- Joins the two sides of a child's exoskeleton cradle behind the pelvis and carries the back padding.
- Datum: on the front face (toward the child), at mid-width and at the height of the cradle's lower edge; x across, z up.
- Behind it lie two aluminium rails, 5 mm thick and 42 high, centred on z = 31. Each has a rounded inner end of radius 30 about x = ±43 and bends 30° toward the child at x = ±50, with an inside radius of 6.5 that starts at x = ±47.7. The rails' outer faces stand 19 mm behind the front face.
- Each rail has three 5.3 mm holes: x = ±23.5 at z = 18 and 44, and x = ±38 at z = 31.
- Three foam pads are glued on the front: one 24 wide from z = -20 to 92 at x = 0, two 26 wide from z = 14 to 88 at x = ±37.
- Load: the rails twist it against each other about x with 30 Nm in a stall.
- Worn indoors, close to the body; light weight matters.
- Five a year.

The twist between the rails decides the inside; the pads decide the outline. The plate is 100 wide and 93 high, with a tongue 27 mm down to back the middle pad.

At five a year I print it in resin, which allows a closed hollow. A 16 mm depth with 2.2 mm skins gives a light torsion box. Two 3 mm webs, at z = 10 and 52, tie front and back skin together between the rails. I expect about 30 MPa in a stall, still to be tested.

The rails sit 2 mm deep in recesses with 0.2 mm of play a side, whose edges catch them if the screws slip. Round the screws the plate stays solid. The holes are 7.2 mm with a 9.7 mm counterbore at the front, for flanged M5 inserts bonded in; they reach through to the rail, so the screws clamp metal to metal. Two 4 mm holes run up from the tongue through both webs and let liquid resin out.

CAD program (build123d, mm):

```python
"""Backplate."""

from functools import cache
from build123d import *

LEFT, RIGHT = 1, -1  # the wearer faces -y, so the left leg is at +x
HANDS = (LEFT, RIGHT)
GLUE_GAP = 0.2  # on the diameter, round what is bonded into a printed hole
BACK_W, BACK_T, CRADLE_H, CRADLE_SKIN, CRADLE_RIM = 100, 16, 93, 2.2, 3
TONGUE_TOP_W, TONGUE_W, TONGUE_DROP = 66, 42, 27
RAIL_Z = 31
RAIL_H = 42
RAIL_SINK = 2
RAIL_ROUND_X, RAIL_ROUND_R = 43, 30  # its rounded end, behind the backplate
RAIL_SCREWS = [(23.5, 13), (23.5, -13), (38, 0)]  # x, height over the rail's middle
BACK_HOLLOW_X, BACK_DEEP_X = 16, RAIL_ROUND_X - RAIL_ROUND_R - CRADLE_RIM  # the backplate's hollow between the inserts, and between the rails' seats
BACK_WEB_Z, BACK_DRAIN_X = (RAIL_Z - RAIL_H / 2, RAIL_Z + RAIL_H / 2), 6  # two webs cross it, and two drain holes pass them
INSERT_D = 7
INSERT_FLANGE_D = 9.5
INSERT_HOLE = INSERT_D + GLUE_GAP
INSERT_FLANGE = INSERT_FLANGE_D + GLUE_GAP
DRAIN_D = 4
UP = (Align.CENTER, Align.CENTER, Align.MIN)
DOWN = (Align.CENTER, Align.CENTER, Align.MAX)
MIDDLE = [(0, 0)]


def boss(d, z0, z1, spots=MIDDLE, mode=Mode.ADD):
    with Locations(*[(x, y, z0) for x, y in spots]):
        Cylinder(d / 2, z1 - z0, align=UP, mode=mode)


def bore(d, z0, z1, spots=MIDDLE):
    boss(d, z0, z1, spots, Mode.SUBTRACT)


def block(xs, ys, zs, mode=Mode.ADD):
    with Locations((sum(xs) / 2, sum(ys) / 2, sum(zs) / 2)):
        Box(*(abs(b - a) for a, b in (xs, ys, zs)), mode=mode)


BACK_PLANE = Plane((0, BACK_T, RAIL_Z), x_dir=(1, 0, 0), z_dir=(0, 1, 0))


def rail_seat(play):
    with BuildSketch() as shape:
        with Locations((RAIL_ROUND_X, 0)):
            Circle(RAIL_ROUND_R + play)
            Rectangle(BACK_W, RAIL_H + 2 * play, align=(Align.MIN, Align.CENTER))
            Rectangle(2 * BACK_W, RAIL_H + 2 * play, mode=Mode.INTERSECT)
    return shape.sketch


def insert_holes(plane, spots):
    """Holes for flanged inserts that go in from the front, so that the screws draw them home."""
    with Locations(*[plane * Pos(x, y, 0) for x, y in spots]):
        Cylinder(INSERT_HOLE / 2, BACK_T, align=DOWN, mode=Mode.SUBTRACT)
    with Locations(*[plane * Pos(x, y, -BACK_T) for x, y in spots]):
        Cylinder(INSERT_FLANGE / 2, 1, align=UP, mode=Mode.SUBTRACT)


@cache
def make_backplate():
    with BuildPart() as plate:
        with BuildSketch(Plane.XZ) as face:
            half = [(TONGUE_W / 2, -TONGUE_DROP), (TONGUE_TOP_W / 2, 0), (BACK_W / 2, 0), (BACK_W / 2, CRADLE_H)]
            Polygon(*half, *[(-x, z) for x, z in half[::-1]], align=None)
            fillet([v for v in face.vertices() if abs(v.X) < BACK_W / 2 - 1], 5)
        extrude(amount=-BACK_T)
        fillet(plate.edges().filter_by(Axis.X).group_by(Axis.Z)[-1], 3)
        inside = (CRADLE_SKIN, BACK_T - CRADLE_SKIN)  # printed hollow
        block((-BACK_W / 2 + CRADLE_SKIN, BACK_W / 2 - CRADLE_SKIN), inside, (RAIL_Z + RAIL_H / 2 + CRADLE_RIM, CRADLE_H - CRADLE_RIM), Mode.SUBTRACT)
        block((-BACK_DEEP_X, BACK_DEEP_X), inside, (0, CRADLE_H - CRADLE_RIM), Mode.SUBTRACT)
        for x, heights in ((BACK_HOLLOW_X, (0, CRADLE_H - CRADLE_RIM)), (BACK_W / 2 - 5, (CRADLE_SKIN, RAIL_Z - RAIL_H / 2))):  # between and under the inserts
            block((-x, x), (CRADLE_SKIN, BACK_T - RAIL_SINK - CRADLE_SKIN), heights, Mode.SUBTRACT)
        for z in BACK_WEB_Z:  # with both skins the webs make a box, which takes the hips' torque from rail to rail
            block((-BACK_HOLLOW_X, BACK_HOLLOW_X), inside, (z, z + CRADLE_RIM))
        with BuildSketch(Plane.XZ.offset(-CRADLE_SKIN)):
            half = [(TONGUE_W / 2 - CRADLE_RIM, CRADLE_SKIN - TONGUE_DROP), (TONGUE_TOP_W / 2 - CRADLE_RIM, 0), (TONGUE_TOP_W / 2 - CRADLE_RIM, 7)]
            Polygon(*half, *[(-x, z) for x, z in half[::-1]], align=None)
        extrude(amount=2 * CRADLE_SKIN - BACK_T, mode=Mode.SUBTRACT)
        bore(DRAIN_D, -TONGUE_DROP, BACK_WEB_Z[1] + CRADLE_RIM, [(side * BACK_DRAIN_X, BACK_T / 2) for side in HANDS])
        for turn in (0, 180):
            extrude(BACK_PLANE * Rot(0, 0, turn) * rail_seat(0.2), RAIL_SINK, dir=(0, -1, 0), mode=Mode.SUBTRACT)
        for side in HANDS:  # room for the inside of the rails' bends
            block((side * (BACK_W / 2 - 3), side * BACK_W), (BACK_T - RAIL_SINK - 1, BACK_T), (RAIL_Z - RAIL_H / 2 - 0.2, RAIL_Z + RAIL_H / 2 + 0.2), Mode.SUBTRACT)
        insert_holes(BACK_PLANE, [(side * x, dz) for x, dz in RAIL_SCREWS for side in HANDS])
    return plate.part


result = make_backplate()
```
